- Holds a corrugated cable conduit to the outside of a moving robot arm.
- The conduit is Ø19.2 mm and lies across the middle of a flat bar, 122 long and 18 wide.
- Two M6 screws, 52 mm either side of the middle, pass through this part and the bar into the arm.
- The conduit flexes on both sides of the clamp all day. It mustn't slide or be cut.
- A fitter opens it on site to change the conduit.
- Dusty, dry air, and knocks from people and crates.
- Quantity: 600 a year.

A conduit that must not creep needs a light squeeze over its whole top, not a point clamp. I bend a strap from 2 mm DC01 steel, laser cut, with four bends: two feet and a square hump with rounded shoulders.

Inside, the hump is 18.6 mm high, so screwing the feet down flat presses the Ø19.2 conduit by 0.6 mm. The feet bottom on the bar, so nobody can overtighten it. The hump is 20 mm wide inside, which lets the conduit spread a little. Its top corners have an 8 mm inner radius to follow the round.

The strap is 18 mm wide and 122 mm long, flush with the bar, and its end corners are rounded by 6 mm because people brush past. The holes are Ø6.6 for the M6 screws. Tumbling takes off the burrs that would cut the conduit, and powder coating protects the steel.

CAD program (FreeCAD, mm):

```python
"""Conduit saddle."""

from math import sin, tan
import FreeCAD as App
import Part
from FreeCAD import Vector

CLEAR = {3: 3.4, 4: 4.5, 5: 5.5, 6: 6.6, 8: 9}
SADDLE = 18.6
CLAMP_SCREWS = 104
CLAMP_BAR = (122, 18, 8)
STRAP = 2


def rounded(points, radii):
    """The face inside these points, each corner rounded by its radius."""
    bends = []
    for k, (p, r) in enumerate(zip(points, radii)):
        a, b = (points[k - 1] - p).normalize(), (points[(k + 1) % len(points)] - p).normalize()
        half = a.getAngle(b) / 2
        bends.append((p + a * (r / tan(half)), p + (a + b).normalize() * (r / sin(half) - r), p + b * (r / tan(half))) if r else (p,))
    edges = []
    for bend, after in zip(bends, bends[1:] + bends[:1]):
        if len(bend) == 3:
            edges.append(Part.Arc(*bend).toShape())
        if (after[0] - bend[-1]).Length > 1e-6:
            edges.append(Part.LineSegment(bend[-1], after[0]).toShape())
    return Part.Face(Part.Wire(edges))


def radii_of(corners):
    return [c[2] if len(c) > 2 else 0 for c in corners]


CLAMP_HOLES = [(-CLAMP_SCREWS / 2, 0), (CLAMP_SCREWS / 2, 0)]
SADDLE_WIDTH, SADDLE_R = 20, 8

end, half = CLAMP_BAR[0] / 2, SADDLE_WIDTH / 2
side = [(half, SADDLE, SADDLE_R), (half, 0, 2 * STRAP), (end, 0), (end, STRAP), (half + STRAP, STRAP, STRAP), (half + STRAP, SADDLE + STRAP, SADDLE_R + STRAP)]
corners = side + [(-c[0], *c[1:]) for c in side[::-1]]
profile = rounded([Vector(c[0], -CLAMP_BAR[1] / 2, c[1]) for c in corners], radii_of(corners))
part = profile.extrude(Vector(0, CLAMP_BAR[1], 0))
part = part.makeFillet(6, [e for e in part.Edges if abs(e.CenterOfMass.x) > end - 1 and e.BoundBox.ZLength > STRAP / 2])
for x, y in CLAMP_HOLES:
    part = part.cut(Part.makeCylinder(CLEAR[6] / 2, STRAP, Vector(x, y, 0)))

result = part
Part.show(result)
```
